A cable conduit reaches a robot's forearm and must be held there, below and beside a machined pad. The part that carries its holder is needed 1,500 times a year.

Take the pad's first M8 thread as the origin: x along the arm, to the right as one faces the pad, z up, y out from the pad's face. These axes are left-handed; in right-handed CAD, turn y round.
- A second M8 thread is at x = 20, z = 0.
- Two M6 threads at x = 40 and 60, z = 2 belong to the customer and stay free.
- The holder hangs under a level face at z = -29. Its two M6 inserts point up, at x = 18 and 42, y = 22. The conduit's axis runs along y, 36 mm below that face.
- Another arm swings past: the bracket may stand no further out than the end of the holder's clamp, y = 37. Only the holder's ball, to y = 41, and the conduit reach beyond it.
- Allow for 100 N from the whipping conduit, in any direction.
- Coolant splash.

One upright face against the pad and one level face for the holder make an angle bracket. It is laser-cut from 4 mm S235 and bent once, with a 4 mm inside radius, then zinc-plated against the coolant. No tool of its own is needed.

The bracket is 64 mm wide, from x = -12 to 52, so that it takes in both the M8 threads and the holder's inserts. Its upright would cover the customer's first M6 thread, so beyond x = 32 it is cut down to z = -8.

That leaves 44 mm of width above the step, less two 9 mm screw holes. A 100 N pull outward on the conduit acts 65 mm below them: 6,500 / (26 × 4²/6) = 94 MPa, well below yield.

The level face ends at y = 34, inside the limit. Its two 6.6 mm holes take screws from above, into the holder.

CAD program (CadQuery, mm):

```python
"""Conduit hanger.

The pad's first M8 thread lies at (180, -66, 120). x and z run as in the brief; out from the pad is -y here.
"""

import cadquery as cq

CLEAR = {6: 6.6, 8: 9}  # metric clearance holes
HOLDER_PITCH = 24
HIGH_HOLDER = cq.Vector(210, -88, 91)  # the middle of the holder's foot, under the level face
HANGER_Y, HANGER_X, HANGER_STEP, HANGER_TOP, HANGER_TOE = -70, (168, 212, 232), 112, 132, -100
HANGER_T, HANGER_SCREWS = 4, [(180, 120), (200, 120)]

HANGER_R = HANGER_T  # inside radius of its bend
HANGER_BACK = HANGER_Y + HANGER_T  # the face against the pad
HANGER_ROOT = (HANGER_Y - HANGER_R, HIGH_HOLDER.z + HANGER_T + HANGER_R)  # the bend's axis
HOLDER_SCREWS = [(HIGH_HOLDER.x + way * HOLDER_PITCH / 2, HIGH_HOLDER.y) for way in (-1, 1)]

# the bent strip, seen along x
hanger = (
    cq.Workplane("YZ", origin=(HANGER_X[0], 0, 0))
    .moveTo(HANGER_TOE, HIGH_HOLDER.z)
    .lineTo(HANGER_ROOT[0], HIGH_HOLDER.z)
    .tangentArcPoint((HANGER_BACK, HANGER_ROOT[1]), relative=False)
    .lineTo(HANGER_BACK, HANGER_TOP)
    .lineTo(HANGER_Y, HANGER_TOP)
    .lineTo(HANGER_Y, HANGER_ROOT[1])
    .tangentArcPoint((HANGER_ROOT[0], HIGH_HOLDER.z + HANGER_T), relative=False)
    .lineTo(HANGER_TOE, HIGH_HOLDER.z + HANGER_T)
    .close()
    .extrude(HANGER_X[2] - HANGER_X[0])
)

# the step in the wall
hanger = hanger.cut(
    cq.Workplane("XY", origin=(HANGER_X[1], HANGER_Y, HANGER_STEP))
    .box(HANGER_X[2] - HANGER_X[1], HANGER_T, HANGER_TOP - HANGER_STEP, centered=False)
)

# rounded corners of the wall and the foot
step_corners = cq.selectors.BoxSelector(
    (HANGER_X[1] - 1, HANGER_Y - 1, HANGER_STEP - 1),
    (HANGER_X[2] + 1, HANGER_BACK + 1, HANGER_STEP + 1),
)
hanger = (
    hanger
    .edges("|Y").edges(step_corners).fillet(3)
    .edges("|Y and >Z").fillet(6)
    .edges("|Z and <Y").fillet(6)
)

# screw holes
hanger = (
    hanger
    .copyWorkplane(cq.Workplane("XY", origin=(0, 0, HIGH_HOLDER.z)))
    .pushPoints(HOLDER_SCREWS)
    .circle(CLEAR[6] / 2)
    .cutBlind(HANGER_T)
    .copyWorkplane(cq.Workplane("XZ", origin=(0, HANGER_BACK, 0)))
    .pushPoints(HANGER_SCREWS)
    .circle(CLEAR[8] / 2)
    .cutBlind(HANGER_T)
)

result = hanger
```
